Please design the piece that passes torque from a mower drive's output shaft into its wheel.

The wheel slides over an outside hexagon, 17 mm across flats and 18 mm long overall, and is held by a nut on the shaft's M6 stud. Taking the hub's front end as datum, the shaft inside has a hexagon of 8.02 mm across flats from 0.5 to 18 mm, its corners turned off to 9.1 mm. At 18 mm it steps up to a 10 mm journal. The two hexagons' flats are parallel.

The wheel brings 4.5 N m at the peak, reversing often, and a rare radial knock of 1,000 N at mid-length. There must be no play on the shaft. Grass, dew and dirt reach this piece. Quantity: 30,000 a year.

The hub is a short prism with the same section almost all the way through, a shape that powder pressing makes with hardly any waste. Sintered steel therefore beats milling six flats on bar at 30,000 a year.

A broach sizes the inner hexagon to 8 mm after sintering. That leaves 0.02 mm of interference on the shaft, so reversing torque finds no play, and the hub is pressed on until it meets the journal's step.

With the flats parallel, the wall is 4.5 mm thick, or 4.1 mm under the shallow groove that runs along each flat. The grooves are 3.2 mm wide and follow the pressing direction, so the die forms them at no extra step. The outer corners have a radius of 0.3 mm. A round land, 15.6 mm in diameter and 0.25 mm high, stands on each end, so the hexagon's corners stop short of the end faces. The finished hub is tumbled and oiled against dew.

CAD program (FreeCAD, mm):

```python
"""Hub."""

import math
import FreeCAD as App
import Part
from FreeCAD import Vector

HUB_AF = 17
HUB_L = 18
HUB_GROOVE_W, HUB_GROOVE_DEPTH = 3.2, 0.4
HUB_LAND_D, HUB_LAND_H = 15.6, 0.25  # a round land stands on each end
DRIVE_AF = 8


def hexagon(across_flats, z=0):
    radius = across_flats / 2 / math.cos(math.radians(30))
    points = [
        Vector(radius * math.cos(math.radians(60 * k)), radius * math.sin(math.radians(60 * k)), z)
        for k in range(6)
    ]
    return Part.Face(Part.makePolygon(points + points[:1]))


def round_upright_edges(shape, radius):
    return shape.makeFillet(radius, [e for e in shape.Edges if e.BoundBox.ZLength > 1])


hub = hexagon(HUB_AF, HUB_LAND_H).extrude(Vector(0, 0, HUB_L - 2 * HUB_LAND_H))
hub = round_upright_edges(hub, 0.3)

groove = Part.makeBox(
    2 * HUB_GROOVE_DEPTH, HUB_GROOVE_W, HUB_L,
    Vector(HUB_AF / 2 - HUB_GROOVE_DEPTH, -HUB_GROOVE_W / 2, 0),
)
groove = round_upright_edges(groove, 0.25)
for k in range(6):
    hub = hub.cut(groove.rotated(Vector(0, 0, 0), Vector(0, 0, 1), 30 + 60 * k))

lands = [
    Part.makeCone(HUB_LAND_D / 2 - HUB_LAND_H, HUB_LAND_D / 2, HUB_LAND_H),
    Part.makeCone(HUB_LAND_D / 2, HUB_LAND_D / 2 - HUB_LAND_H, HUB_LAND_H, Vector(0, 0, HUB_L - HUB_LAND_H)),
]
hub = hub.multiFuse(lands).removeSplitter()
hub = hub.cut(hexagon(DRIVE_AF).extrude(Vector(0, 0, HUB_L)))

result = hub
Part.show(result)
```
